500,000 pivots a year are needed for a small squeeze-handled beauty tool. Each holds a lever between the two cheeks of a bracket, for good, and the lever must still swing freely through 44.5° afterwards.

Stack, measured from the outer face of the near cheek:

- 0 to 1 mm: near cheek, hole 2.5 mm
- 1 to 2.9 mm: gap, holding a lever 1.8 mm thick with a 2.5 mm hole
- 2.9 to 3.9 mm: far cheek, hole 1.6 mm

The cheeks are 1 mm stainless strip and must not be drawn together. The lever pushes sideways on the pivot with 50 N. The outside is handled every day in a damp bathroom, so it should be smooth, and it must go in from the near side.

The risk is clamping the lever while fixing the pivot, so the shape is a shoulder rivet. Its 2.4 mm shoulder is 2.9 mm long, exactly the near cheek plus the gap. It seats on the far cheek and holds the gap open.

The 1.5 mm tail has a 1 mm bore and is rolled over to 2.3 mm. The shoulder bears on 2.5 mm² of the far cheek, while the ring being rolled has only 1.0 mm², so the tail gives way before the seat does.

It is cold headed from stainless 304 wire, which suits the quantity and wastes little metal. The domed head is 4 mm across and 1.3 mm high, and covers the 2.5 mm hole by 0.75 mm all round. Strength is ample: half of the 50 N on the 1.5 mm tail is 25 / 1.77 = 14 MPa in shear. Both diameters have 0.1 mm of play in their holes.

CAD program (CadQuery, mm):

```python
"""Rivet. The shoulder bears on the far cheek, and the hollow tail rolls over too lightly to sink it in, so the lever stays free."""

import cadquery as cq

BRACKET_T = 1
BLADE_T = 1.8  # the lever's two leaves, closed on each other
CHEEK_GAP = BLADE_T + 0.1
RIVET_HEAD, RIVET_DOME, RIVET_RIM = 4, 1.3, 0.3
SHOULDER_D, TAIL_D, TAIL_BORE, BORE_DEEP, CLINCH_D, CLINCH_H = 2.4, 1.5, 1, 0.4, 2.3, 0.3
SHOULDER_L = BRACKET_T + CHEEK_GAP

grip = SHOULDER_L + BRACKET_T
dome_h = RIVET_DOME - RIVET_RIM
dome_r = ((RIVET_HEAD / 2) ** 2 + dome_h**2) / (2 * dome_h)

result = (
    cq.Workplane("XZ")
    .moveTo(0, RIVET_DOME)
    .radiusArc((RIVET_HEAD / 2, RIVET_RIM), dome_r)
    .lineTo(RIVET_HEAD / 2, 0)
    .lineTo(SHOULDER_D / 2, 0)
    .lineTo(SHOULDER_D / 2, -SHOULDER_L)
    .lineTo(TAIL_D / 2, -SHOULDER_L)
    .lineTo(TAIL_D / 2, -grip)
    .lineTo(CLINCH_D / 2, -grip)
    .sagittaArc((TAIL_BORE / 2, -grip), CLINCH_H)
    .lineTo(TAIL_BORE / 2, BORE_DEEP - grip)
    .lineTo(0, BORE_DEEP - grip)
    .close()
    .revolve(360, (0, 0, 0), (0, 1, 0))
)
```
